A fitter tightens each rubber track of our mower by pushing its idler outward along a guide. This part does the pushing, worked by a spanner from outside.

Datum is the inner face of the guide's end plate. The plate is 8 mm thick with a 12.3 mm hole, and the guide is 34 mm square inside. The idler's slide carries an M12 nut 15 mm thick. With a new track, the nut's near face is 56 mm from the datum. It must come back 50 mm for fitting a track, and go 12 mm further out as the track stretches. Behind the nut the slide is bored 13 mm in diameter, 68 mm deep.

The track pushes back with up to 2.4 kN. The part must also draw the slide back, and must not fall into the guide. Expect mud and seldom any grease. 400 a year.

The nut comes back to 6 mm from the plate, so the thrust collar can be 6 mm thick at most. I use all of that, at 24 mm diameter. On the plate it bears with 2,400 N / 333 mm² = 7 MPa.

The M12 end is 80 mm long: 50 mm of retreat, 15 mm of nut, 12 mm of stretch and 3 mm to spare. With the slide fully back, the tip stops 3 mm short of the end of its bore.

It is turned from C45 and zinc plated. A 9.5 mm relief beside the collar lets the threading tool run out; there the stress is 2,400 / 71 = 34 MPa.

The 12 mm stem passes through the plate. A groove 11.3 mm from the thrust face takes a clip over a washer, which draws the slide back and leaves 0.8 mm of play. Two milled flats, 10 mm across and 16 mm long, lie beyond the clip for the spanner.

CAD program (CadQuery, mm):

```python
"""Tension screw. The collar's thrust face is z = 0; the thread points to -z, the spanner flats to +z."""

import cadquery as cq

SIDES = (-1, 1)
PLATE = 8
TENSION_D, TENSION_L, COLLAR_D, COLLAR_L, TENSION_STEM, TENSION_FLATS = 12, 80, 24, 6, 36, (10, 16)
CLIP_GROOVE = (8, 1.05)  # DIN 6799 8


def turn(profile):
    """Revolves a profile of (diameter, z) about z."""
    return (
        cq.Workplane("XZ")
        .polyline([(d / 2, z) for d, z in profile])
        .close()
        .revolve(360, (0, 0, 0), (0, 1, 0))
    )


TENSION_PLAY = 0.8
TENSION_GROOVE = PLATE + TENSION_PLAY + 2.5
TENSION_RELIEF = (9.5, 4)


def clip_groove(d, z):
    core, width = CLIP_GROOVE
    return turn([(core, z), (d, z), (d, z + width), (core, z + width)])


d, tip, (flats, flat_l), (neck, neck_l) = TENSION_D, -COLLAR_L - TENSION_L, TENSION_FLATS, TENSION_RELIEF
screw = turn([(0, TENSION_STEM), (d - 2, TENSION_STEM), (d, TENSION_STEM - 1), (d, 0), (COLLAR_D, 0), (COLLAR_D, -COLLAR_L), (neck, -COLLAR_L),
              (neck, -COLLAR_L - neck_l), (d, -COLLAR_L - neck_l), (d, tip + 1.5), (d - 3, tip), (0, tip)])
screw = screw.cut(clip_groove(d, TENSION_GROOVE))
screw = screw.cut(
    cq.Workplane("XY")
    .workplane(offset=TENSION_STEM - flat_l)
    .pushPoints([(0, s * (flats + d) / 2) for s in SIDES])
    .rect(d, d)
    .extrude(flat_l)
)

result = screw
```
